- A toy insect needs six legs to look right, but stands on four. This one only has to look as if it stands.
- All positions are from the hip, where the centre lines of a hole and a slot in the trunk meet.
- The hole runs straight up: 0.55 mm bore from 1.2 to 4.2 mm above the hip.
- The slot is 0.7 mm wide and open below, and runs 2.4 mm rearward and 29° outward. The corner between the two is rounded to 0.9 mm.
- The floor lies 12.1 mm below the hip and falls 3.5° toward the tail. The foot must hang 2 to 3.5 mm above it while the trunk bounces by a few tenths.
- A round post of 1.25 mm radius stands 5.6 mm behind and 0.65 mm outboard. The leg must not touch it.
- Load: its own shaking, about 0.002 N, and children's fingers, which must be able to straighten it.
- Yearly need: 960,000.

With almost no load, the hole and the fingers decide the wire. Stainless spring wire of 0.6 mm is 0.05 mm tight in the 0.55 mm bore, and can be bent straight again. It is formed from the coil, with 1.2 mm bends on the centre line that fit the trunk's 0.9 mm corner.

The thigh is level and runs 9.5 mm back and 5.3 mm outward. On that line it clears the post by about 0.6 mm. At 18° outward it would run into it.

The shin drops 9.8 mm, nearly upright, and a 3.2 mm foot lies parallel to the floor. The underside of the foot hangs 2.6 mm up. That is well above the bounce, so this leg never lifts a loaded foot off the table, yet it is low enough to pass for standing.

The model, in build123d:

```python
"""Left middle leg."""

import math
from build123d import *

STAND = 17.8  # height above the floor of the trunk's origin, from which the points in LEGS are measured
PITCH = 3.5  # the long hind legs tip the nose down
WIRE_D, BEND_R, TOE_EDGE, LEG_Z = 0.6, 1.2, 0.1, -5.4
TANG_L = 4.2
MIDDLE_LIFT = 2.6  # the middle feet hover


def on_floor(x, y, lift=0):
    """A point on the centre line of a foot that is so far above the floor."""
    tip = math.radians(PITCH)
    return x, y, (WIRE_D / 2 + lift - STAND - x * math.sin(tip)) / math.cos(tip)


LEGS = {  # hip, knee, heel, toe
    "front": [(-10.8, 4.4, LEG_Z), (-20.7, 9, -6.3), on_floor(-19.4, 9.5), on_floor(-22.2, 11.2)],
    "middle": [(-6.1, 4.6, LEG_Z), (3.4, 9.9, LEG_Z), on_floor(4.6, 11.4, MIDDLE_LIFT), on_floor(7.3, 13.1, MIDDLE_LIFT)],
    "hind": [(-0.6, 4.9, LEG_Z), (13.5, 9.6, LEG_Z), on_floor(18.8, 14.5), on_floor(21.3, 15.3)],
}


def leg_corners(name, side):
    """The corners of a leg, from the end of its tang to its toe, about its hip."""
    corners = [Vector(x, side * y, z) for x, y, z in LEGS[name]]
    return [Vector(0, 0, TANG_L), *(p - corners[0] for p in corners)]


name = "middle"
side = -1

with BuildPart() as wire:
    with BuildLine() as path:
        FilletPolyline(leg_corners(name, 1), radius=BEND_R)
    with BuildSketch(Plane(path.wire() @ 0, z_dir=path.wire() % 0)):
        Circle(WIRE_D / 2)
    sweep(path=path.wire())
    chamfer(wire.faces().filter_by(GeomType.PLANE).edges(), TOE_EDGE)
    if side < 0:
        mirror(about=Plane.XZ, mode=Mode.REPLACE)

result = wire.part
```
